- One of two equal arms that carry a cam roller between them and turn a breaker's main shaft as it closes.
- Shaft: hexagon, 60.325 mm across flats. The roller's axis lies 160 mm from the shaft's, in line with one of the hexagon's corners.
- Roller: 50 mm across and 22 mm wide, on a 24.98 mm pin that passes through both arms.
- Sleeves on the shaft hold each arm in place: 76.2 mm across outside the pair, 88 mm between them.
- The arms swing 40°. At one end of the swing the roller's axis comes within 70.6 mm of a second shaft, whose sleeves are 76.2 mm across.
- Load: the opening spring's 19.4 kN, 150 mm from the shaft, gives 19.4 x 150/160 = 18.2 kN at the roller, half on each arm; closing shocks come on top.
- 10,000 operations, in a cabinet at -30 to +40 °C; 600 a year.

Each arm takes 9.1 kN at 160 mm, or 1.46 kN m, into the hexagon. A flat plate does this, so I cut the outline by laser from 42CrMo4. The hexagon is then broached, the pin's hole bored and the faces ground to 18.5 mm, since the arms' thickness sets the roller's place along the shaft. The piece is the same from both sides, so one pattern serves for both arms.

The hub has a 50 mm radius. That leaves 15 mm outside the hexagon's corners and gives the sleeves a full face to bear on. The weakest section runs across the hexagon: 1.46 kN m on 24,000 mm³ makes 61 MPa, which leaves room for closing shocks.

The tip's radius is 24 mm. It leaves 11.5 mm round the pin and passes the second shaft's sleeves with 8.5 mm to spare. The pin presses its 25 mm hole with 9.1 kN / (25 x 18.5) = 20 MPa.

CAD program (CadQuery, mm):

```python
"""Roller cheek."""

from math import acos, cos, degrees, radians, sin
import cadquery as cq

HEX_PLAY = 0.06
SMALL_NEEDLES = (25, 32, 20)
CAM_T = 18.5
SHAFT_HEX = 60.325
ROLLER_ARM = 160
ROLLER_PIN = SMALL_NEEDLES[0]


def polar(radius, angle, centre=(0, 0)):
    return centre[0] + radius * cos(radians(angle)), centre[1] + radius * sin(radians(angle))


def arm(hub, tip, length):
    """A lever along x: two circles of these radii and their tangents."""
    lean = degrees(acos((hub - tip) / length))
    return (
        cq.Workplane("XY")
        .moveTo(*polar(hub, lean))
        .threePointArc((-hub, 0), polar(hub, -lean))
        .lineTo(*polar(tip, -lean, (length, 0)))
        .threePointArc((length + tip, 0), polar(tip, lean, (length, 0)))
        .close()
    )


hub = 50
across = SHAFT_HEX + HEX_PLAY
bore = ROLLER_PIN
tip = 24
t = CAM_T

result = (
    arm(hub, tip, ROLLER_ARM)
    .moveTo(0, 0)
    .polygon(6, across / cos(radians(30)))
    .moveTo(ROLLER_ARM, 0)
    .circle(bore / 2)
    .extrude(t)
)
```
